The curved door of a robot's cargo bay turns about an upright axis and hangs from above. Two rollers at its foot need a guide, so that nobody can push the door in or pull it out.

Datum: the door's axis, on top of the plate that carries the guide. Angles are from straight ahead, positive anticlockwise as seen from above.
- Rollers: ball bearings, 13 mm outside and 5 mm wide, on a radius of 166 mm, between 8 and 13 mm above the plate. Their screw heads reach down to 4 mm.
- They stand at −40° and +40° when the door is shut, and it turns by +110°.
- The door's foot passes 16 mm above the plate.
- M4 threads in the plate: radius 149 mm, at −38°, 8°, 55°, 102° and 148°.
- Keep clear inside a radius of 140 mm.
- A guest may push with 50 N on each roller.
- Crumbs and drips; no lubrication.
- 2,000 a year.

The rollers sweep from −40° to 150°. The guide is therefore one arc from −46° to 156°, with 6° to spare at each end. It is a channel of acetal, which steel rollers run on quietly and dry, moulded in one piece with a screw flange along its inner side.

The channel is 14.2 mm wide, so a roller touches one wall at a time and can roll. Its walls rise to 12.5 mm, which holds 4.5 mm of the roller's width and stays 3.5 mm under the door's foot. The 2.5 mm floor leaves 1.5 mm below the screw heads.

At 50 N, a wall 2.5 mm thick is bent with a lever of 8 mm. Taken over 20 mm of its length, that gives 400 / (20 × 2.5² / 6) = 19 MPa, well within acetal's strength. The walls lean slightly for the mould, and their inside corners are rounded to 1.25 mm. The screw holes are 4.8 mm, for shrinkage over the long arc.

The part in build123d (millimetres):

```python
"""Door track."""

import math
from build123d import *

DOOR_SWING = 110
ROLLER_R, ROLLER_ANGLE, ROLLER, ROLLER_PLAY = 166, 40, (4, 13, 5), 0.6
TRACK_T, TRACK_SCREW_R, TRACK_SCREW_ANGLES = 2.5, 149, (-38, 8, 55, 102, 148)


def polar(radius, angle, y=0):
    """A point at an angle from straight ahead, toward +x."""
    return (radius * math.sin(math.radians(angle)), y - radius * math.cos(math.radians(angle)))


def radial(angle):
    """The upright plane through the z axis at that angle; its x is the radius."""
    return Plane(Rot(0, 0, angle - 90) * Plane.XZ.location)


def holes(table):
    """A sketch of circles from {diameter: centres}."""
    with BuildSketch() as circles:
        for d, centres in table.items():
            with Locations(centres):
                Circle(d / 2)
    return circles.sketch


inner, outer = (ROLLER_R + side * (ROLLER[1] / 2 + ROLLER_PLAY) for side in (-1, 1))
foot, t, high = TRACK_SCREW_R - 6, TRACK_T, 12.5
with BuildPart() as track:
    with BuildSketch(radial(-ROLLER_ANGLE - 6)) as section:
        Polygon((foot, 0), (outer + t + 0.2, 0), (outer + t, high), (outer + 0.15, high), (outer, t), (inner, t), (inner - 0.15, high), (inner - t, high),
                (inner - t - 0.15, t), (foot, t), align=None)
        fillet(section.vertices().group_by(Axis.Y)[1].sort_by(Axis.X)[1:], t / 2)
    revolve(axis=Axis.Z, revolution_arc=DOOR_SWING + 2 * ROLLER_ANGLE + 12)
    extrude(holes({4.8: [polar(TRACK_SCREW_R, a) for a in TRACK_SCREW_ANGLES]}), t, mode=Mode.SUBTRACT)

result = track.part
```
